- Sliding bolt that locks a knife's folding arm, open and shut, without play.
- Guide: a reamed 4 mm bore, 4 mm long, through bolster and liner. The arm's face is 0.05 mm below it.
- The arm has two openings, 4 mm wide across the load, 6.5 mm from its pivot; their flanks can be cut to suit the bolt. The arm's load is 6 N·m, so 920 N on the bolt.
- Enter the arm by at least 1.5 mm. Blows must not drive the bolt in until it jams.
- A leaf spring, 6 mm wide and 1.2 mm thick with a 2.3 mm slot in its end, presses the bolt inward with 12 to 20 N.
- A lever with a 2 mm fork draws it out, on a 1.4 mm pin 3.5 mm above the leaf's underside.
- Folded over by 187 degrees, the lever is held by a sprung 2.5 mm ball, 3.75 mm from that pin's axis.
- Salt water, oiled. 1,000 a year.

920 N on a nose that rubs at every opening needs hard steel: 420 stainless, turned, milled, hardened, ground and passivated.

The shank is 3.97 mm. The flats on its nose run 2.85 mm up from the tip, 1.1 mm into the guide, but at the guide's mouth they are only 0.12 mm deep, and their edges, still on the shank's round, bear there. Loaded midway along its 1.7 mm engagement, 0.9 mm lower, it bends with 920 × 0.9 / 6.1 = about 135 MPa. Even if it bore only where the flats end, 2 mm from the load, that would be about 300 MPa. Hardened 420 yields above 1,200 MPa.

Two flats on the nose form a wedge of 6 degrees a side, which takes up the running play. Since tan 6° is 0.105, friction of 0.1 on both flank and guide keeps it from being pushed out. A 5 mm collar lands on the bolster 0.1 mm beyond the normal position, so a blow cannot force the wedge deeper.

The leaf presses on the collar's top. Above it, the bolt is flattened to 1.9 mm, to pass the leaf's slot and fit the lever's fork; the slot also keeps it from turning. A 1.5 mm cross hole takes the lever's pin. The lug's top is round, so that the lever can fold over, and a notch 0.7 mm deep in its side receives the ball.

The part in FreeCAD (millimetres):

```python
"""Lock pin."""

from math import radians, sin, sqrt, tan
import FreeCAD as App
import Part
from FreeCAD import Vector

LAYER, TOOL = 2.6, 2.5  # the room for the arm between two liners, and the arm's thickness
LINER = 1
BOLSTER = 3
DIVIDER = 0.5
HINGE_D = 1.5
RUN = 0.03
PLAY = 0.1
LOCK_D = 4
ENGAGE = 1.7
RESERVE = 0.1
LEAD_IN = 0.2
COLLAR = 0.5  # once RESERVE is used up, the collar lands on the bolster, so that a blow can't let the wedge in further and jam it
WEDGE = 6
WEDGE_CUT = 0.3
LEAF_T = 1.2
LEAF_GAP = 0.3
FORK = 2
LUG_D = 5
LUG_SKIRT = 2
LEVER_T = 4
SAFE = 187
BALL, NOTCH, NOTCH_DEPTH = 2.5, 2, 0.7  # a ball in the lever snaps into the lug when the lever is folded over: 55 N mm, 3 N at the lever's tip
INSIDE = DIVIDER / 2 + LAYER
OUTSIDE = INSIDE + LINER
TOOL_Z = (DIVIDER + LAYER) / 2
LEAF_Z, LEAF_RISE = OUTSIDE + BOLSTER, ENGAGE + RESERVE + COLLAR  # the leaf's tail, and its tip above that while the lock pin rides on the arm's face
LOCK_Z, LUG_Z, LUG_T = LEAF_Z + LEAF_RISE, LEAF_T + LEAF_GAP + LEVER_T / 2, FORK - PLAY
LOCK_L = LOCK_Z - TOOL_Z - TOOL / 2
NOSE = (LOCK_D - RUN) / 2 - WEDGE_CUT
BALL_X = (LUG_D + BALL) / 2
NOTCH_Z = LUG_Z + BALL_X * sin(radians(SAFE))

r, lug = (LOCK_D - RUN) / 2, LUG_D / 2
points = [Vector(0, y, z) for y, z in [
    (0, LUG_Z + lug), (0, -LOCK_L), (r - LEAD_IN, -LOCK_L), (r, LEAD_IN - LOCK_L), (r, -COLLAR), (lug, -COLLAR), (lug, 0), (r, 0),
    (r, LUG_Z - LUG_SKIRT), (lug, LUG_Z - LUG_SKIRT), (lug, LUG_Z)]]
dome = Part.Arc(points[-1], Vector(0, lug / sqrt(2), LUG_Z + lug / sqrt(2)), points[0]).toShape()
profile = Part.Wire(Part.makePolygon(points).Edges + [dome])
pin = Part.Face(profile).revolve(Vector(0, 0, 0), Vector(0, 0, 1), 360)

# flats of the lug and of the wedge
lug_flat = Part.makeBox(2 * LUG_D, LUG_D, 2 * LUG_Z, Vector(-LUG_D, LUG_T / 2, 0))
wedge_points = [Vector(-LUG_D, y, z) for y, z in [
    (NOSE, -LOCK_L), (LUG_D, -LOCK_L), (LUG_D, 0), (NOSE + LOCK_L * tan(radians(WEDGE)), 0), (NOSE, -LOCK_L)]]
wedge_flat = Part.Face(Part.makePolygon(wedge_points)).extrude(Vector(2 * LUG_D, 0, 0))
for flat in (lug_flat, wedge_flat):
    pin = pin.cut(flat).cut(flat.mirror(Vector(0, 0, 0), Vector(0, 1, 0)))

notch = Part.makeBox(2 * NOTCH_DEPTH, LUG_D, NOTCH, Vector(lug - NOTCH_DEPTH, -lug, NOTCH_Z - NOTCH / 2))
hinge = Part.makeCylinder(HINGE_D / 2, LUG_D, Vector(0, -lug, LUG_Z), Vector(0, 1, 0))

result = pin.cut(notch).cut(hinge).removeSplitter()
Part.show(result)
```
